Closes a round socket, 71.4 mm in bore, against flooding. Its keyway, 10 mm wide at 270°, reaches radius 41.8 mm. Datum: the socket's rim and axis, lid shut with its seal squeezed, ring unlocked. Angles run anticlockwise from 3 o'clock, seen from the front.

- Hinge: 5 mm pin, 52 mm above the axis, 26.5 mm behind the rim, between ears 36 mm apart. A spring on the pin takes the middle 26.2 mm.
- It opens to 115°, then stops on a housing bar 5 mm inside the pin and about 8 mm behind it.
- Seal: sponge ring, 88 mm outside, 61.6 mm hole, 4 mm thick, squeezed to 2.8 mm.
- A separate locking ring must turn on the lid and push its front. Its hole is 68.2 mm and its inside radius 51.2 mm. A ridge within, its tip at radius 49.8 mm near 285°, must click when unlocked. The ring reaches radius 55 mm and 16 mm behind the rim. Its two lugs reach in to radius 44.5 mm, from 6.2 to 9.7 mm behind the rim; unlocked, they lie from 50° to 67° and opposite, and locking turns them 108° clockwise.
- Bayonet lips reach radius 47.2 mm, with a gap from 42° to 116°.
- Load: 50 N at the far edge, 107 mm from the pin.
- Wet, -40 to 95 °C; must not bind in the ring.
- 20,000 a year.

The lid turns inside a close ring in the wet, so it is moulded in glass-filled PBT, which does not swell as nylon does.

A domed disc carries a bead for the ring to snap over, which overlaps the ring's hole by 0.7 mm; the hub below it has 0.25 mm of play. The 3.2 mm brim backs the sponge, and a collar with a 1.4 mm lip buttons into its hole.

The arm has only the space between lips and ring, from radius 47.2 to 51.2 mm. It is a curved strap 3.1 mm thick, widened into wings at the brim. Five ribs stand on its inner side, in the gap between the lips. This neck is the weak spot under the 50 N.

Two knuckles, each 4.1 mm wide, carry heels that meet the bar flat at 115°. They share 50 × 107 / 8 ≈ 670 N.

A finger 2.2 mm thick, with a nub, bends to let the ring's ridge past and then holds the ring unlocked.

CAD program (CadQuery, mm):

```python
"""Lid."""

from math import atan, cos, radians, sin, tan
import cadquery as cq

DRAFT, DEEP_DRAFT, SHUT_OFF = 0.8, 0.6, 3
TAPER = tan(radians(DRAFT))
WALL = 2.5
RIB = 1.5
PLAY = 0.25
HINGE_Y = 52
HINGE_Z = -26.5
EAR_R = 5
EAR_IN = 18
LID_OPEN, HEEL, HEEL_TIP = 115, 9, 6
PIN_D = 5
PIN_PLAY = 0.3
KNUCKLE_IN, BRIDGE_BACK, BRIDGE_UP, BRIDGE_T, GUSSET = 13.5, 5.3, 8, 3.8, 5.8
WIRE = 1.4
COIL_R = 4.25
LID_R, DISC_R, DISC_EDGE, DISC_CROWN = 44, 34.8, 1.8, 1.2
SEAL_R = 31.4
SEAL_T = 4
SQUEEZE = 1.2
SEAL_LIP = 1.4
BRIM_T, RING_T = 3.2, 2
STRAP_R, STRAP_T, ARM_PLAY, NECK_X, WING_Z, NECK_FILLET = 47.6, 3.1, 0.4, 31, -5.5, 1.5
ARM_RIBS, ARM_RIB_W, ARM_RIB_PITCH, ARM_RIB_Y = 5, 2.2, 5.5, 44.3
FINGER_L, FINGER_T, FINGER_H, FINGER_Y, FINGER_ROOT = 26, 2.2, 5, -46.3, (-10, -21)
NUB = (3, 3, 0.5)
NUB_AT = (48.9, 283.5)
RING_R = 55
SEAM_DEPTH = 0.5
BEAD = 0.7
LID_Z = SEAL_T - SQUEEZE
LID_TOP = LID_Z + BRIM_T
RING_TOP = LID_TOP + RING_T
HUB_R = DISC_R - BEAD - PLAY
BEAD_Z = RING_TOP - SEAM_DEPTH + PLAY
BRIDGE_Z = HINGE_Z + BRIDGE_BACK
ARM_X = EAR_IN - ARM_PLAY
STOP_Y = HINGE_Y - COIL_R - WIRE / 2


def polar(radius, angle):
    return radius * cos(radians(angle)), radius * sin(radians(angle))


def crown_middle(run, top):
    """Halfway point of an arc that starts level on the axis and drops by the crown over the run."""
    half = atan(DISC_CROWN / run)
    radius = run / sin(2 * half)
    return radius * sin(half), top - radius * (1 - cos(half))


def arm_outline():
    """Seen from above, the arm widens from the hinge into two wings that carry the brim."""
    side = [(ARM_X, BRIDGE_Z), (ARM_X + (WING_Z - BRIDGE_Z) * tan(radians(SHUT_OFF)), WING_Z), (NECK_X, LID_Z), (NECK_X - PLAY, LID_TOP)]
    return (
        cq.Workplane("XZ")
        .polyline(side + [(-x, z) for x, z in reversed(side)])
        .close()
        .extrude(-2 * RING_R)
    )


def knuckle():
    """An ear around the hinge pin, with a gusset up to the bridge and a heel that stops the open lid."""
    width = ARM_X - KNUCKLE_IN
    hinge = cq.Workplane("YZ", origin=(KNUCKLE_IN, HINGE_Y, HINGE_Z))
    gusset = (
        hinge.polyline([polar(EAR_R, 190), (BRIDGE_UP, 0), (BRIDGE_UP, BRIDGE_BACK), (-GUSSET, BRIDGE_BACK)])
        .close()
        .extrude(width)
    )
    stop = STOP_Y - HINGE_Y
    heel = (
        cq.Workplane("YZ", origin=(KNUCKLE_IN, HINGE_Y, HINGE_Z))
        .polyline([(stop, 0), (stop, -HEEL), (stop + HEEL_TIP, -HEEL), (stop + 2 * EAR_R - PLAY, 0)])
        .close()
        .extrude(width)
        .rotate((0, HINGE_Y, HINGE_Z), (1, HINGE_Y, HINGE_Z), LID_OPEN)
    )
    return (
        cq.Workplane("YZ", origin=(KNUCKLE_IN, HINGE_Y, HINGE_Z))
        .circle(EAR_R)
        .extrude(width)
        .union(gusset)
        .union(heel)
        .moveTo(0, 0)
        .circle((PIN_D + PIN_PLAY) / 2)
        .cutThruAll()
    )


def arm():
    """A curved strap, ribbed up to the brim, that runs back between lip and ring to two knuckles with heels"""
    outside, lean = STRAP_R + STRAP_T, (LID_TOP - BRIDGE_Z) * TAPER
    strap = (
        cq.Sketch()
        .polygon([
            (LID_R - 1, LID_Z), (STRAP_R, LID_Z), (STRAP_R + lean, BRIDGE_Z), (2 * LID_R, BRIDGE_Z),
            (2 * LID_R, BRIDGE_Z + BRIDGE_T), (outside + lean, BRIDGE_Z + BRIDGE_T), (outside, LID_TOP),
            (LID_R - 1, LID_TOP), (LID_R - 1, LID_Z),
        ])
        .vertices(cq.selectors.BoxSelector((LID_R, BRIDGE_Z + 1, -1), (outside + STRAP_T, LID_TOP + 1, 1)))
        .fillet(NECK_FILLET)
    )
    in_front = (
        cq.Workplane(cq.Plane((0, HINGE_Y + BRIDGE_UP, BRIDGE_Z), (1, 0, 0), (0, -1, -TAPER)))
        .rect(4 * RING_R, 4 * RING_R)
        .extrude(2 * RING_R)
    )
    rib_l = STRAP_R + 1 - ARM_RIB_Y
    ribs = (
        cq.Workplane("YX", origin=(0, ARM_RIB_Y + rib_l / 2, LID_Z))
        .rarray(1, ARM_RIB_PITCH, 1, ARM_RIBS)
        .rect(rib_l, ARM_RIB_W)
        .extrude(LID_Z - BRIDGE_Z, taper=DEEP_DRAFT)
    )
    ear = knuckle()
    return (
        cq.Workplane("XZ")
        .placeSketch(strap)
        .revolve(180, (0, 0), (0, 1))
        .intersect(in_front)
        .union(ribs)
        .intersect(arm_outline())
        .union(ear)
        .union(ear.translate((-ARM_X - KNUCKLE_IN, 0, 0)))
    )


edge, inside, collar_end = BEAD_Z + DISC_EDGE, SEAL_R - RIB, -SQUEEZE - 1.2

# Domed disc with a bead that the ring snaps over, the brim, and a lipped collar for the gasket
disc = (
    cq.Workplane("XZ")
    .moveTo(0, edge + DISC_CROWN)
    .threePointArc(crown_middle(DISC_R - 2, edge + DISC_CROWN), (DISC_R - 2, edge))
    .tangentArcPoint((DISC_R, BEAD_Z), relative=False)
    .lineTo(HUB_R, BEAD_Z)
    .lineTo(HUB_R, LID_TOP)
    .lineTo(LID_R - BRIM_T * TAPER, LID_TOP)
    .lineTo(LID_R, LID_Z)
    .lineTo(SEAL_R, LID_Z)
    .lineTo(SEAL_R, -SQUEEZE)
    .lineTo(SEAL_R + SEAL_LIP, -SQUEEZE)
    .lineTo(SEAL_R + SEAL_LIP / 2, collar_end)
    .lineTo(inside, collar_end)
    .lineTo(inside - PLAY, edge - WALL)
    .threePointArc(crown_middle(inside - PLAY, edge + DISC_CROWN - WALL), (0, edge + DISC_CROWN - WALL))
    .close()
    .revolve(360, (0, 0), (0, 1))
)

# A spring finger with a nub keeps the unlocked ring where its lugs pass the lips
finger_root = (
    cq.Workplane("XY", origin=(0, 0, LID_Z))
    .polyline([(FINGER_ROOT[0], -DISC_R), (FINGER_ROOT[1], -DISC_R), (-FINGER_L / 2, FINGER_Y - FINGER_T / 2),
               (FINGER_ROOT[0], FINGER_Y)])
    .close()
    .extrude(BRIM_T - PLAY)
)
finger = (
    cq.Workplane("XY", origin=(0, FINGER_Y, LID_TOP - PLAY))
    .rect(FINGER_L, FINGER_T)
    .extrude(-FINGER_H)
)
nub = (
    cq.Workplane("XY", origin=(0, 0, LID_TOP - PLAY))
    .rect(NUB[0], NUB[1])
    .extrude(-FINGER_H)
    .edges("|Z")
    .fillet(NUB[2])
    .rotate((0, 0, 0), (0, 0, 1), 45)
    .translate((NUB_AT[0], 0, 0))
    .rotate((0, 0, 0), (0, 0, 1), NUB_AT[1])
)

result = disc.union(arm()).union(finger_root).union(finger.union(nub))
```
